- A roller chain stands upright along a steel column as a rack, and a sprocket climbs it from the far side. This part backs the chain, so that it can't shy away from the teeth.
- The column's face is flat. The chain's centre line runs 12.7 mm in front of it.
- Chain: 15.875 mm pitch. Its inner plates are 15 mm deep and 13.5 mm wide overall.
- Heights from the chain's lower pin: the sprocket's axis travels from 79 to 872. An anchor begins at 950, and a bolt's eye ends at 7.
- Push toward the column: up to 300 N, at the sprocket.
- Outdoors, greased chain. 100 a year.

The inner plates reach to 12.7 - 7.5 = 5.2 mm from the column. A 5 mm thick bar fills that space and leaves 0.2 mm, so the chain lies free when idle and finds support as soon as the sprocket pushes.

Flat bar of 16 mm is wider than the 13.5 mm over the inner plates, so both of them bear on it. The 300 N goes straight through into the column, and the bar itself doesn't bend; plain S235 will do.

It is 920 mm long and starts 25 mm above the lower pin. That covers the sprocket's travel with 54 mm to spare below and 73 above, and stays 6 mm clear of the upper anchor. Bright-drawn flat, two saw cuts and a weld to the column: nothing needs machining. Order it drawn to h11: it is then never over 5 mm and at most 0.075 mm under. Hot-rolled flat may be 0.5 mm over, which would use up the 0.2 mm and push the chain 0.3 mm into the teeth.

The model, in CadQuery:

```python
"""Chain bar. z = 0 is its lower end, 25 mm above the chain's lower pin; its back, at y = -2.5, lies on the column."""

import cadquery as cq

width = 16
height = 5
thickness = 920

result = cq.Workplane("XY").rect(width, height).extrude(thickness)
```
